Below two battery packs in a drone there are 4 mm of height to the bay's floor. The top 1 mm is a thin liner; please fill the rest with something that beds the packs softly. Together they measure 128.4 × 206 mm, weigh 5.2 kg and may land at 5 g.

From the floor's centre, x across and y lengthways, the floor has these openings, which must keep passing air: 76 × 36 at the centre, 52 × 62 at (±32, −69) and 52 × 50 at (±32, 63).

Sheet flanges, 1.5 mm thick, lie on the floor from x = ±58.5 outward, between y = −50 and 50. Screw heads on 9 mm washers stand 2.7 mm high at (±50, ±28), and lower ones at (±48, 0). The packs must not rest on any of this metal. 200 a year.

At 5 g the packs press with 255 N. About 10,500 mm² of pad is left after all the cut-outs, so the pressure is some 24 kPa, which suits a sheet of foam.

It is 3 mm thick, just above the tallest screw heads at 2.7. When a landing squeezes it further, the liner keeps the packs off the heads. The outline is 128.4 × 208 mm, so it reaches 1 mm past the packs at each end. The floor's openings are repeated in it at the same size, and air passes straight through.

Each screw gets an 11 mm hole, which clears the washers by 1 mm all round. The flanges get notches with 0.5 mm to spare inward and 1 mm at each end, so that the pad lies flat beside them and doesn't ride up.

The shape is flat with many openings, so it is cut by laser straight from the drawing. 200 a year don't need a die.

CAD program (FreeCAD, mm):

```python
"""Pack pad."""

import FreeCAD as App
import Part
from FreeCAD import Vector

WINDOW_R = 6
TRAY_WINDOWS = [(0, 0, 76, 36), (32, -69, 52, 62), (32, 63, 52, 50)]
PACK_SIZE = (64, 206, 91)
PACK_PAD_T = 3
PACK_PLAY = 0.4
PACK_X = (PACK_SIZE[0] + PACK_PLAY) / 2
SIDE_X = 72.5
SIDE_L = 100
SIDE_FLANGE = 14
DAMPER_AT = [(x, y) for x in (-50, 50) for y in (-28, 28)]
CATCH_AT = [(-48, 0), (48, 0)]
HEAD_ROOM = 11


def bores(z, places, d, depth):
    """Round holes or bosses that start on a plane and run along its normal."""
    return [Part.makeCylinder(d / 2, depth, Vector(x, y, z)) for x, y in places]


def centred_box(x, y, width, length, height):
    return Part.makeBox(width, length, height, Vector(x - width / 2, y - length / 2, 0))


def rounded_box(x, y, width, length, height, radius):
    box = centred_box(x, y, width, length, height)
    return box.makeFillet(radius, [e for e in box.Edges if e.BoundBox.ZLength > height / 2])


def windows(rows):
    openings = []
    for x, y, width, length in rows:
        for place_x in sorted({x, -x}):
            openings.append(rounded_box(place_x, y, width, length, PACK_PAD_T, WINDOW_R))
    return openings


pad = rounded_box(0, 0, 2 * PACK_X + PACK_SIZE[0], PACK_SIZE[1] + 2, PACK_PAD_T, 4)
for window in windows(TRAY_WINDOWS):
    pad = pad.cut(window)
for x in (-SIDE_X, SIDE_X):  # room for the channels' flanges
    pad = pad.cut(centred_box(x, 0, 2 * SIDE_FLANGE + 1, SIDE_L + 2, PACK_PAD_T))
for bore in bores(0, DAMPER_AT + CATCH_AT, HEAD_ROOM, PACK_PAD_T):
    pad = pad.cut(bore)

result = pad.removeSplitter()
Part.show(result)
```
